Two robot arms stand on a 12 mm aluminium deck. Under it, two of these parts run across the cabinet and keep the arms' feet from tilting.

- Each rests on two posts, 40 mm square, whose middles are 298 mm left and right of the robot's middle. The posts are cut to suit.
- Each post has two M8 threads in its top, 11 mm either side of its middle, across the robot.
- Load: 800 N up or down, 205 mm from the middle.
- Deflection there under 0.1 mm.
- One arm's foot, 190 mm across, stands on the deck 205 mm from the middle and 92 mm beside the part's centre line. No screw head may lie under it.
- 110 mm are free below the deck, above the controllers.
- All screws go in from above.
- 40 a year.

Stiffness decides this part, not strength. A 20 × 50 mm bar of 6061 on edge has a second moment of 208,000 mm⁴. With 800 N at 93 mm from one post of a 596 mm span, it bends 0.07 mm, at only 8 MPa. Laid flat, the same bar would bend six times as far.

So it is sawn from flat bar, 636 mm long to cover both posts, and drilled in a jig.

At each end two 9 mm holes go right through. One long screw in each clamps deck, beam and post together from above.

Between the posts, six blind M8 threads, 16 mm deep, tie the deck down at 50, 150 and 260 mm either side of the middle. On the side of the foot that stands 205 mm out, the outer two lie 55 mm either side of its middle, which keeps their heads just outside its edge. The other side mirrors them, so the beam fits either way round.

The model, in FreeCAD:

```python
"""Deck beam."""

import FreeCAD as App
import Part
from FreeCAD import Vector

PANEL_T = 2
BEAM = (20, 50)
BEAM_SCREWS = (-260, -150, -50, 50, 150, 260)
ARM_POST = 40
ARM_POST_BOLTS = 22
BAND_Y = 320
BAND_TUBE = 40
BAND_TUBE_Y = BAND_Y - PANEL_T - BAND_TUBE / 2
METRIC = {2: (0.4,), 2.5: (0.45, 2.9, 4.5, 5.6, 4.7, 2), 3: (0.5, 3.4, 5.5, 6.72, 5.7, 2.5), 4: (0.7, 4.5, 7, 8.96, 7.6, 3), 5: (0.8, 5.5, 8.5, 11.2, 9.5, 4),
          6: (1, 6.6, 10, 13.44, 10.5, 5), 8: (1.25, 9, 13, 17.92, 14, 6), 12: (1.75, 13, 18, 26.88, 21, 10), 16: (1.5,), 20: (1.5,), 22: (1.5,), 24: (1.5,)}
Z = Vector(0, 0, 1)
SIDES = (-1, 1)


def clear(points, along, m, depth):
    return [Part.makeCylinder(METRIC[m][1] / 2, depth, p, along) for p in points]


def tapped(points, along, m, depth):
    d, pilot_depth = pilot_of(m, depth)
    tools = []
    for p in points:
        tools.append(Part.makeCylinder(m / 2, depth, p, along))
        tools.append(Part.makeCylinder(d / 2, pilot_depth, p, along))
        tools.append(Part.makeCone(d / 2, 0, 0.3 * d, p + along * pilot_depth, along))
    return tools


def pilot_of(m, depth):
    """Diameter and depth of the drill that goes before a blind tap."""
    pitch = METRIC[m][0]
    return round(m - pitch + 0.001, 1 if m > 3 else 2), depth + 3 * pitch


BEAM_BOLTS = [a * BAND_TUBE_Y + b * ARM_POST_BOLTS / 2 for a in SIDES for b in SIDES]
BEAM_HOLES = (clear([Vector(0, y, BEAM[1] / 2) for y in BEAM_BOLTS], -Z, 8, BEAM[1])
              + tapped([Vector(0, y, BEAM[1] / 2) for y in BEAM_SCREWS], -Z, 8, 16))

length = 2 * BAND_TUBE_Y + ARM_POST
beam = Part.makeBox(BEAM[0], length, BEAM[1], Vector(-BEAM[0] / 2, -length / 2, -BEAM[1] / 2))
for hole in BEAM_HOLES:
    beam = beam.cut(hole)

result = beam.removeSplitter()
Part.show(result)
```
